This part tilts a rover's camera through 150 degrees, between the two plates of a yoke. Take the tilt axis in the middle of the yoke as origin, with x along the line of sight, y left and z up.

Neighbours:
- A 9 g servo rides on the part with its output on the tilt axis. Its case reaches x ±6.1. Its ears seat at y −4, facing right, with holes at z 19.2 and z −8.6.
- The left yoke plate lies between y 15.8 and 19, with a 4.5 mm bore on the axis.
- A camera plate, 28 mm square and 3 thick, has its back at x 13.5 and its lower edge at z −3. It has 2.2 mm holes at y ±10.5, z 10.5.
- A 16 mm ribbon leaves the camera downward.

The whole tilting group weighs 20 g and sees 5 g landings. We need one.

The servo sits behind and the camera in front, so the part is a wall between them: 2.2 mm thick, 28 wide and 36 high, starting at x 6.5, which is 0.4 mm clear of the servo's case.

Behind the wall, two posts take the ear screws in 1.6 mm pilots. On the left, a cheek carries a 4 mm pin as the second bearing, so the servo's output isn't overhung. The cheek stops 0.5 mm from the yoke, and the pin ends flush with the plate's outer face. At 1 N its stress is negligible.

In front, two 7 mm bosses reach the camera plate. M2 screws pass through them from behind, with their heads sunk into the bosses. One tab above and two below clasp the plate with 0.5 mm of play at each edge. The lower tabs are 19 mm apart and let the ribbon through.

Sintered PA12, built with the pin upright, gives all this in one piece.

The part in CadQuery (millimetres):

```python
"""Cradle. About the tilt axis, with x along the camera's line of sight."""

import cadquery as cq

TAP_CLEAR = 2.6
SMALL_PILOT = 1.6  # for 2.0 tapping screws
LEAD_IN = 0.4
ACRYLIC = 3
SERVO_L = 22.8
SERVO_END = 6.1
EAR_PITCH = 27.8
SERVO_MID = SERVO_END - SERVO_L / 2
HORN_FACE = 15
EAR_HOLES = [SERVO_MID + s * EAR_PITCH / 2 for s in (-1, 1)]
YOKE_HALF = 19
YOKE_T = 3.2
PIVOT_D = 4
PLAY = 0.5
TILT_SEAT = HORN_FACE - YOKE_HALF
CRADLE_BACK, CRADLE_T, CRADLE_SEAT, CRADLE_LOW, CRADLE_HIGH = 6.5, 2.2, 13.5, -9, 27
LENS_UP = 10.5
CAMERA_PITCH = (21, 12.5)
PLATE_W = 28
PLATE_LOW = -13.5
CAMERA_SCREW_SEAT = 10
CAMERA_BACK = CRADLE_SEAT + ACRYLIC
SIDES = (-1, 1)


def block(x0, x1, y0, y1, z0, z1):
    return (
        cq.Workplane("XY")
        .box(abs(x1 - x0), abs(y1 - y0), abs(z1 - z0))
        .translate(((x0 + x1) / 2, (y0 + y1) / 2, (z0 + z1) / 2))
    )


face, half, cheek = CRADLE_BACK + CRADLE_T, PLATE_W / 2, YOKE_HALF - YOKE_T - PLAY
low, high = LENS_UP + PLATE_LOW - PLAY, LENS_UP + PLATE_LOW + PLATE_W + PLAY

cradle = (
    block(CRADLE_BACK, CRADLE_SEAT, -half, half, CRADLE_LOW, CRADLE_HIGH)
    .edges("|X and >Z").fillet(6)
    .edges("|X and <Z").fillet(2)
    .cut(block(face, CRADLE_SEAT, -half, half, CRADLE_LOW, high - 4.5))
    .cut(block(face, CRADLE_SEAT, 4 - half, half - 4, CRADLE_LOW, high - 1))
    .union(block(CRADLE_SEAT, CAMERA_BACK, -6, 6, high, CRADLE_HIGH))  # tabs that clasp a 28 mm camera plate
)
for s in SIDES:
    cradle = cradle.union(block(face, CAMERA_BACK, s * 9.5, s * half, low - 2, low))
    cradle = cradle.union(block(face, CRADLE_SEAT, s * 11, s * half, low, low + 3))

screws = [(s * CAMERA_PITCH[0] / 2, LENS_UP) for s in SIDES]
back = cq.Workplane("YZ", origin=(CRADLE_BACK, 0, 0)).pushPoints(screws)
bosses = (
    cq.Workplane("YZ", origin=(face, 0, 0))
    .pushPoints(screws)
    .circle(7 / 2)
    .extrude(CRADLE_SEAT - face)
)
cradle = (
    cradle.union(bosses)
    .cut(back.circle(4.5 / 2).extrude(CAMERA_SCREW_SEAT - CRADLE_BACK))
    .cut(back.circle(TAP_CLEAR / 2).extrude(10))
)

for x in EAR_HOLES:  # posts for the servo's ears
    ear = cq.Workplane("XZ", origin=(0, TILT_SEAT, -x))
    cradle = (
        cradle.union(block(0, face, TILT_SEAT, TILT_SEAT + 7, -x - 2.2, -x + 2.2))
        .union(ear.circle(4.4 / 2).extrude(-7))
        .cut(ear.circle(SMALL_PILOT / 2).extrude(-7))
    )

# cheek and pivot
side = cq.Workplane("XZ", origin=(0, cheek, 0))
pivot = (
    side.circle(PIVOT_D / 2)
    .extrude(-(YOKE_HALF - cheek))
    .faces(">Y").edges().chamfer(LEAD_IN)
)
cradle = (
    cradle.union(side.circle(10 / 2).extrude(3))
    .union(block(0, face, cheek - 3, cheek, -5, 5))
    .union(pivot)
)

result = cradle
```
